A lathe picks its thread pitch from nine gears packed side by side on one shaft. This job is the second from the left, with 52 teeth.

The shaft is 20 mm, with bearing seats of 20.01 mm that the gears must pass by hand. One key, 6 x 6 x 100, drives all nine. They share 108 mm between two retaining rings, and this gear has the space from 12 to 24 mm, measured from the left ring. Its left neighbour has 56 teeth, its right one 48.

An idler of 60 teeth, module 1.5, 20 degrees and 10 mm wide, is moved along the row and swung into the chosen gear, at the middle of its space and 84 mm from the shaft. It must not touch the gears beside it.

The shaft carries up to 28 N m. Oil is splashed over everything. Plan for 300 a year.

With the tooth count and module given, what remains is how wide the gear is and how it is held. It fills its whole 12 mm space. Nine such discs then touch face to face and fill the 108 mm between the rings, so none needs a hub, a spacer or a set screw. The 10 mm idler runs in the middle of the width, 1 mm clear of the taller 56-tooth gear.

The bore is 20.03 mm, which passes the bearing seats by hand, and its keyway is open at both ends so that the gear slides along the common key.

The tooth load is 28 N m / 39 mm = 718 N. Over the idler's width, with a form factor of 0.4, the root stress is 718 / (10 x 1.5 x 0.4) = 120 N/mm². 16MnCr5, turned and hobbed, carries that easily, and a hardened case resists wear from repeated meshing.

The model, in FreeCAD:

```python
"""Cone gear 52."""

import math
import FreeCAD as App
import Part
from FreeCAD import Vector


def polar(radius, angle):
    return Vector(radius * math.cos(math.radians(angle)), radius * math.sin(math.radians(angle)), 0)


KEY = {20: (6, 6, 3.5, 2.8)}  # by shaft: width, height, depth in the shaft, in the hub
SLIP = 0.03
BACKLASH = 0.12
FEED_MODULE = 1.5
FEED_W = 12


def tooth_outline(module, count):
    """Involute teeth of 20 degrees, one of them on +x."""
    pitch, pressure = module * count / 2, math.radians(20)
    thick = module * math.pi / 2 - BACKLASH
    base, tip, root = pitch * math.cos(pressure), pitch + module, pitch - 1.25 * module

    def half(r):
        roll = math.acos(min(base / r, 1))
        return math.degrees(thick / (2 * pitch) + math.tan(pressure) - pressure - math.tan(roll) + roll)

    edges = []
    for k in range(count):
        turn = 360 * k / count
        rising = [polar(r, turn - half(r)) for r in (root, pitch, tip)]
        falling = [polar(r, turn + half(r)) for r in (tip, pitch, root)]
        following = polar(root, 360 * (k + 1) / count - half(root))
        edges += [
            Part.Arc(*rising).toShape(),
            Part.LineSegment(rising[-1], falling[0]).toShape(),
            Part.Arc(*falling).toShape(),
            Part.LineSegment(falling[-1], following).toShape(),
        ]
    return Part.Face(Part.Wire(edges))


def hub_gear(module, count, wide=FEED_W, bore=20):
    """A keyed gear from z = 0."""
    gear = tooth_outline(module, count).extrude(Vector(0, 0, wide))
    gear = gear.cut(Part.makeCylinder((bore + SLIP) / 2, wide))

    width, _, _, deep = KEY[bore]
    keyway = Part.makeBox(bore / 2 + deep, width + SLIP, wide, Vector(0, -(width + SLIP) / 2, 0))
    return gear.cut(keyway)


count = 52

result = hub_gear(FEED_MODULE, count)
Part.show(result)
```
